- Carries the hand controls of a pneumatic machine on the rear of its cylinder cap, and braces a clip rail.
- Datum: cylinder axis x = 0; z = 0 at two M5 threads in the cap, x = ±28.
- The cap is 95 mm wide. Within that width, an air fitting comes down to z = 20 and the head plates come up to z = -19.
- Controls on the front side: regulator at x = -244, levers at -191 and 91, stop valve at 146. Each has M4 threads at z = ±15 and two hose sockets, up to 10 mm across, that point to the rear at 9 mm either side.
- M6 bolts of the clip rail at (-134, 0) and (-157, 50), through spacer tubes that end level with the cap's rear face. A stay on the cylinder holds the rail at (-237, 171), with 0.25 mm of play to the rear.
- A hand pushes any control to the rear with 100 N.
- Daily washing, rough transport. 150 a year.

Everything bolts to one plane, so a flat laser-cut plate does the job with no bends. It is 304, 5 mm thick and 442 mm long.

Both wings are 52 mm high, enough for the control screws and hose holes. Behind the cap the plate narrows to 30 mm, from z = -15 to 15. That leaves 5 mm under the air fitting and 4 mm over the head plates. A tower on the left rises to take the upper rail bolt.

The narrow part decides the thickness. A push of 100 N on the stop valve acts 118 mm beyond the nearer M5 screw. There the plate has 24.5 mm of height left beside the hole: 11,800 Nmm / 102 mm³ = 115 MPa, a little over half of what 304 bears before it bends. A person leaning hard on the stop valve could bend it.

The regulator sits farther out, 216 mm beyond its M5 screw. On the plate alone, 100 N there would give 21,600 Nmm / 102 mm³ = 212 MPa, all that 304 bears. So the clip rail must be bolted on and in its stay before the regulator is used. The stay then takes about half the push: 50 N at 209 mm from the screw leaves 11,150 Nmm, or 109 MPa, and adds 50 N × 171 mm = 8,550 Nmm of twist, or some 55 MPa of shear. Together that is about 145 MPa. It holds, but a person leaning hard on the regulator could bend the plate too.

Holes of 12 mm let the hose sockets through to the rear. All holes are cut with the outline.

The part in CadQuery (millimetres):

```python
"""Control plate, drawn flat: y is the brief's z, and the thickness runs from the front face at z = 0 to the rear at z = -5."""

from math import cos, radians, sin
import cadquery as cq

CLEAR = {4: 4.5, 5: 5.5, 6: 6.6, 8: 9, 10: 11, 12: 13.5}
HEAD_X = 400
SIDE_T = 7.5
CHANNEL_T = 3.2
STACK_T = 2 * SIDE_T + CHANNEL_T
HEAD_MID = HEAD_X + STACK_T / 2
HEAD_TOP = 290
BOX_W = 95
SADDLE_H = 30
RAIL_W = 30
RAIL_Z = 186
RAIL_RUN = 20
RAIL_R = 55
RAIL_LEAN = 25
CONTROL_T = 5
CONTROL_Z = HEAD_TOP - SADDLE_H / 2
CONTROL_SCREW_X = 28
REGULATOR_X, TRIGGER_X, STOP_VALVE_X = 165, (500, 218), 555  # over 260 lie clear between the levers, ISO 13851
UNIT_X = (REGULATOR_X, *TRIGGER_X, STOP_VALVE_X)
UNIT_PORT_X = 9
UNIT_SCREW_Z = 15


def polar(centre, length, angle):
    return (centre[0] + length * cos(radians(angle)), centre[1] + length * sin(radians(angle)))


RAIL_CENTRE = (-RAIL_RUN, RAIL_R)
RAIL_FOOT = polar(RAIL_CENTRE, RAIL_R, 180 + RAIL_LEAN)


def on_rail(up, inside=0):
    """A point of the upright, in the rail's own plane."""
    return polar(polar(RAIL_FOOT, up, 90 + RAIL_LEAN), inside, 180 + RAIL_LEAN)


RAIL_SCREWS = [on_rail(up, RAIL_W - 4) for up in (75, 130)]
UNIT_SCREWS = [(x, CONTROL_Z + z) for x in UNIT_X for z in (-UNIT_SCREW_Z, UNIT_SCREW_Z)]
STAY_SCREWS = [(HEAD_X + x, RAIL_Z + z) for x, z in RAIL_SCREWS]

left, right, stay = REGULATOR_X - 26 - HEAD_MID, STOP_VALVE_X + 26 - HEAD_MID, STAY_SCREWS[1][0] - HEAD_MID
box, web, wing, top = BOX_W / 2 + 8, SADDLE_H / 2, 26, STAY_SCREWS[1][1] + 12 - CONTROL_Z

plate = (
    cq.Workplane("XY")
    .polyline([
        (left, -wing), (-box - 12, -wing), (-box, -web), (box, -web), (box + 12, -wing), (right, -wing),
        (right, wing), (box + 12, wing), (box, web), (-box, web),
        (stay + 14, top), (stay - 14, top), (stay - 24, wing), (left, wing),
    ])
    .close()
    .extrude(-CONTROL_T)
)
plate = plate.edges("|Z and (not >Y)").fillet(6)
plate = plate.edges("|Z and >Y").fillet(8)

plate = (
    plate
    .pushPoints([(-CONTROL_SCREW_X, 0), (CONTROL_SCREW_X, 0)])
    .hole(CLEAR[5])
    .pushPoints([(x - HEAD_MID, z - CONTROL_Z) for x, z in STAY_SCREWS])
    .hole(CLEAR[6])
    .pushPoints([(x - HEAD_MID, z - CONTROL_Z) for x, z in UNIT_SCREWS])
    .hole(CLEAR[4])
    .pushPoints([(x + k * UNIT_PORT_X - HEAD_MID, 0) for x in UNIT_X for k in (-1, 1)])
    .hole(12)
)

result = plate
```
